At the tip of a flame cutter's boom, this part shares out oxygen and fuel to three valves and carries them.

Datum: x forward from its inlet face, z from the boom's axis, mm.
- Hoses arrive from behind, 12 mm behind the head plate's rear face: oxygen at z 12, fuel at z −12.
- The boom ends 24 mm behind the inlet face; its top is at z 33.
- All fittings have M10 x 1 stems, 7 mm long.
- Oxygen feeds an upright needle valve and a horizontal solenoid valve, whose 22 mm square body reaches back over the boom. Fuel feeds a second upright needle valve.
- Needle valves: 16.2 mm across corners; the knob sweeps a 24 mm radius while the valve is screwed in.
- The head plate, 6 mm thick, holds the part from the front with M5 x 16 screws.
- Oxygen 15 bar, propane 1 bar; the two must never meet.
- 300 a year.

Oxygen at 15 bar calls for a metal that does not readily ignite and is easy to clean. A block of C360 brass, 56 x 24 x 84 mm, is sawn from bar, faced, drilled from three sides and degreased.

The 24 mm depth puts the hose axes in its middle, with 7.5 mm of wall beside each 9 mm bore. Mean hoop stress at 15 bar is about 1.5 x 4.5 / 7.5 = 0.9 MPa. In so thick a wall it peaks at the bore, at about 1.5 x (12² + 4.5²) / (12² − 4.5²) = 2.0 MPa, which is still little for brass.

Each gas has one upright bore met by cross drillings, so no plugs are needed. Oxygen runs down at x 14 and stops at z 7. Fuel runs down at x 47 and passes below it, with 14.5 mm of brass between.

The 33 mm between the needle valves lets each turn past the other's body with about 1 mm to spare. The solenoid port at z 47 holds that valve's body 3 mm above the boom.

Two blind M5 holes at x 31 sit between the bores and break into neither.

The model, in build123d:

```python
"""Gas manifold. Stands off the boom's mouth. One drilling takes oxygen to the preheat and cutting valves, the other fuel to its valve."""

from collections import namedtuple
from build123d import *

BOOM_W = 36
BOOM_Y = BOOM_W / 2
GAS_Y = -6
GAS_Z = 12
MANIFOLD_L = 56
MANIFOLD_W = 2 * (BOOM_Y + GAS_Y)
MANIFOLD_LOW = -22
MANIFOLD_TOP = 62
OXYGEN_X, FUEL_X, CUTTING_Z = 14, 47, 47  # each needle valve clears the other as it is screwed in
MANIFOLD_SCREWS = [(31, z) for z in (0, 14)]
DOWN = (0, 0, -1)
RIGHT = (1, 0, 0)
BACK = (0, 1, 0)
LOW = Align.CENTER, Align.CENTER, Align.MIN
CORE = {1.6: 1.25, 3: 2.5, 4: 3.3, 5: 4.2, 6: 5, 8: 6.8, 10: 9}
REAM_STOCK, REAM_ROOM = 0.2, 1
Holes = namedtuple("Holes", "at along d depth through tap tap_depth sink ream", defaults=(True, 0, 0, 0, False))


def tapped(at, along, m, thread, depth=None):
    """Tapped right through, or blind where a drilled depth is given."""
    return Holes(at, along, CORE[m], depth or thread, depth is None, m, thread)


def drill(rows):
    """Cuts the holes into the part that is being built."""
    for row in rows:
        with Locations(*[Plane(p, z_dir=row.along) for p in row.at]):
            if not row.tap or row.depth > row.tap_depth:
                Cylinder(row.d / 2, row.depth, align=LOW, mode=Mode.SUBTRACT)
            if row.tap:
                Cylinder(row.tap / 2, row.tap_depth, align=LOW, mode=Mode.SUBTRACT)
            if row.ream and not row.through:
                Cylinder((row.d - REAM_STOCK) / 2, row.depth + REAM_ROOM, align=LOW, mode=Mode.SUBTRACT)
            if row.sink:
                Cone(row.sink / 2, row.d / 2, (row.sink - row.d) / 2, align=LOW, mode=Mode.SUBTRACT)


MANIFOLD_HOLES = [
    tapped([(OXYGEN_X, 0, MANIFOLD_TOP)], DOWN, 10, 9, MANIFOLD_TOP - GAS_Z + 5),
    tapped([(FUEL_X, 0, MANIFOLD_TOP)], DOWN, 10, 9, MANIFOLD_TOP + GAS_Z + 5),
    tapped([(0, 0, z) for z in (GAS_Z, CUTTING_Z)], RIGHT, 10, 9, OXYGEN_X),
    tapped([(0, 0, -GAS_Z)], RIGHT, 10, 9, FUEL_X),
    tapped([(x, -MANIFOLD_W / 2, z) for x, z in MANIFOLD_SCREWS], BACK, 5, 12, 15)]

with BuildPart() as manifold:
    with BuildSketch(Plane.YZ):
        with Locations((0, (MANIFOLD_TOP + MANIFOLD_LOW) / 2)):
            RectangleRounded(MANIFOLD_W, MANIFOLD_TOP - MANIFOLD_LOW, 2)
    extrude(amount=MANIFOLD_L)
    drill(MANIFOLD_HOLES)

result = manifold.part
```
